A small indoor robot car, 500 a year, needs a lower body that carries four wheel motors, a battery and a circuit board, weighs under 0.8 kg and is safe to handle. From a datum under the middle of its floor (X forward, Z up) it meets motor faces at Y ±93.1, shafts at X ±98, Z 15.5 (12 mm boss, 37 mm gearbox and six M3 on a 31 mm circle from 30° off upright, both centred 7 higher); a deck at Z 102, M3 at X ±70, Y ±85; 1.9 mm end panels, outer faces at X ±170 up to Z 44, then 45° slopes, M3 at Y ±62, Z 9.8; floor screws M3 on 68 × 112 about X 36, on 44 × 134 about X −43, and at X 144, Y ±28; a 20 mm grommet at X 109, Y 14; screwdriver access at X −96, Y ±26.5; and 12 mm fittings through the right wall at X ±25.5, Z 55.5. One wheel can push up with 100 N, 36.4 mm outside its motor's face.

The walls have to be the motor mounts, so floor, walls, rims and end tabs are one sheet of 5052-H32, laser-cut and folded, with no joint in the load path. The wheel's 3.64 N m on a 37 mm width of 1.9 mm wall gives 164 MPa, under the yield of about 190; 1.52 mm would give 255. Steel of this gauge would weigh nearly three times as much and miss the mass limit.

The inside bend radius is 1.9 mm, which ends 0.2 mm below the gearbox. Rims 18 mm wide fold inward to carry the deck and stiffen the walls. Four tabs, 24 mm wide, take the end panels' screws, and the wall ends follow those panels with a 0.2 mm seam. Holes of 4.2 mm take press nuts and standoffs, because the sheet is too thin to tap. Two 10 mm holes pass the screwdriver. The outer cut edges are broken by 0.3 mm for the hands that lift the car.

CAD program (CadQuery, mm):

```python
"""Tub. The outer cut edges of floor and walls, which a hand meets, are broken by brushing."""

import math
import cadquery as cq

BODY_T = 1.9
M3_CLEAR = 3.4
CLINCH_HOLE = 4.2
NOSE_X, BODY_Y = 170, 95  # half length and half width
FLOOR_Z, CREASE_Z, RIM_Z = 33, 77, 135
WALL_TOP_Z, SEAM = 132, 0.2
RIM_X, RIM_W, RELIEF = 92, 18, 2
RIM_SCREWS = [(x, y) for x in (70, -70) for y in (-85, 85)]
TAB_Y, TAB_W, TAB_H, TAB_SCREW_Z = 62, 24, 17, 42.8  # floor tabs behind nose and tail
FITTING_X, FITTING_Z, FITTING_D = 25.5, 88.5, 12  # power button ahead, charging socket behind
GROMMET_HOLE = 20
FLOOR_GROMMET = (109, 14)
DRIVER_HOLE = 10  # in the floor, under each of the display stand's screws
EDGE_BREAK = 0.3  # on the tub's outer cut edges
AXLE_X = 98
WHEEL_R = 48.5
GEARBOX_OFFSET = 7
GEARBOX_PCD = 31
BOSS_D = 12
GEARBOX_HOLES = [
    (GEARBOX_OFFSET + GEARBOX_PCD / 2 * math.cos(math.radians(a)), GEARBOX_PCD / 2 * math.sin(math.radians(a)))
    for a in range(30, 360, 60)
]
STAND_SCREW_X = 26.5
STAND_FOOT_X = -96
STAND_FEET = [(STAND_FOOT_X, -STAND_SCREW_X), (STAND_FOOT_X, STAND_SCREW_X)]
LINE_SCREWS = [(144, -28), (144, 28)]
BATTERY_X = -43
CLAMP_HOLES = (44, 134)
BOARD_X = 36
BOARD_HOLES = (68, 112)


def corners(size, x=0, y=0):
    """The four corners of a hole pattern."""
    return [(x + i * size[0] / 2, y + j * size[1] / 2) for i in (1, -1) for j in (-1, 1)]


def holes(plane, points, d):
    """Round holes on a plane."""
    return cq.Workplane(plane).pushPoints(points).circle(d / 2)


def folded_tub():
    """Floor, side walls, rims and end tabs in one sheet; the origin is under the middle of the floor."""
    t = BODY_T
    height, top, tab_x = RIM_Z - FLOOR_Z, WALL_TOP_Z - FLOOR_Z, NOSE_X - t
    end = tab_x - SEAM
    slope = NOSE_X + CREASE_Z - FLOOR_Z - (t + SEAM) * math.sqrt(2)
    relief_z = height - 2 * t - RELIEF

    # floor and side walls, bent with inner radius t
    tub = (
        cq.Workplane("YZ")
        .moveTo(-BODY_Y, height)
        .lineTo(-BODY_Y, 2 * t)
        .tangentArcPoint((2 * t, -2 * t))
        .lineTo(BODY_Y - 2 * t, 0)
        .tangentArcPoint((2 * t, 2 * t))
        .lineTo(BODY_Y, height)
        .lineTo(BODY_Y - t, height)
        .lineTo(BODY_Y - t, 2 * t)
        .tangentArcPoint((-t, -t))
        .lineTo(-BODY_Y + 2 * t, t)
        .tangentArcPoint((-t, t))
        .lineTo(-BODY_Y + t, height)
        .close()
        .extrude(end, both=True)
    )

    # side outline, with a round relief at each end of the rim
    side = (
        cq.Workplane("XZ")
        .moveTo(0, 0)
        .lineTo(end, 0)
        .lineTo(end, slope - end)
        .lineTo(slope - top, top)
        .lineTo(RIM_X + RELIEF, top)
        .lineTo(RIM_X + RELIEF, relief_z)
        .threePointArc((RIM_X + RELIEF / 2, relief_z - RELIEF / 2), (RIM_X, relief_z))
        .lineTo(0, relief_z)
        .close()
        .extrude(BODY_Y, both=True)
        .edges("|Y").edges(">X").edges(">Z")
        .fillet(3)
    )
    tub = tub.intersect(side.mirror("YZ", union=True))

    rim = (
        cq.Workplane("YZ")
        .moveTo(BODY_Y, relief_z)
        .lineTo(BODY_Y, height - 2 * t)
        .tangentArcPoint((-2 * t, 2 * t))
        .lineTo(BODY_Y - RIM_W, height)
        .lineTo(BODY_Y - RIM_W, height - t)
        .lineTo(BODY_Y - 2 * t, height - t)
        .tangentArcPoint((t, -t))
        .lineTo(BODY_Y - t, relief_z)
        .close()
        .extrude(RIM_X, both=True)
    )
    tub = tub.union(rim).union(rim.mirror("XZ"))

    # end tabs, in notches that relieve their bends
    notches = (
        cq.Workplane("XY")
        .rarray(2 * end, 2 * TAB_Y, 2, 2)
        .rect(2 * (2 * t + RELIEF), TAB_W + 2 * RELIEF)
        .extrude(t)
        .edges("|Z")
        .fillet(RELIEF / 2)
    )
    tub = tub.cut(notches)
    tab = (
        cq.Workplane("XZ")
        .moveTo(tab_x - 10, 0)
        .lineTo(tab_x - 2 * t, 0)
        .tangentArcPoint((2 * t, 2 * t))
        .lineTo(tab_x, TAB_H)
        .lineTo(tab_x - t, TAB_H)
        .lineTo(tab_x - t, 2 * t)
        .tangentArcPoint((-t, -t))
        .lineTo(tab_x - 10, t)
        .close()
        .extrude(TAB_W / 2, both=True)
    )
    for y in (-TAB_Y, TAB_Y):
        placed = tab.translate((0, y, 0))
        tub = tub.union(placed).union(placed.mirror("YZ"))

    tab_screws = [(y, TAB_SCREW_Z - FLOOR_Z) for y in (-TAB_Y, TAB_Y)]
    tub = tub.cut(holes("YZ", tab_screws, CLINCH_HOLE).extrude(NOSE_X, both=True))
    tub = tub.cut(holes(cq.Plane.XY((0, 0, height)), RIM_SCREWS, CLINCH_HOLE).extrude(-t))

    # gearmotor seats
    axles = [(x, WHEEL_R - FLOOR_Z) for x in (AXLE_X, -AXLE_X)]
    gearbox_screws = [(x + across, z + up) for x, z in axles for up, across in GEARBOX_HOLES]
    tub = tub.cut(holes("XZ", axles, BOSS_D + 0.2).extrude(BODY_Y, both=True))
    tub = tub.cut(holes("XZ", gearbox_screws, M3_CLEAR).extrude(BODY_Y, both=True))

    fittings = [(x, FITTING_Z - FLOOR_Z) for x in (FITTING_X, -FITTING_X)]
    tub = tub.cut(holes("XZ", fittings, FITTING_D + 0.3).extrude(BODY_Y))
    for points, d in (
        (corners(BOARD_HOLES, BOARD_X) + corners(CLAMP_HOLES, BATTERY_X), CLINCH_HOLE),
        (LINE_SCREWS, M3_CLEAR),
        ([FLOOR_GROMMET], GROMMET_HOLE),
        (STAND_FEET, DRIVER_HOLE),
    ):
        tub = tub.cut(holes("XY", points, d).extrude(t))
    return tub


tub = folded_tub()
outlines = [edge for side in ("<Y", "<Z", ">Y") for edge in tub.faces(side).val().outerWire().Edges()]
cut_edges = [
    edge for edge in outlines
    if abs(edge.Center().x) >= RELIEF and abs(abs(edge.Center().y) - TAB_Y) >= RELIEF  # leaves out the folds
]
result = tub.newObject(cut_edges).chamfer(EDGE_BREAK)  # runs on round the bends
```
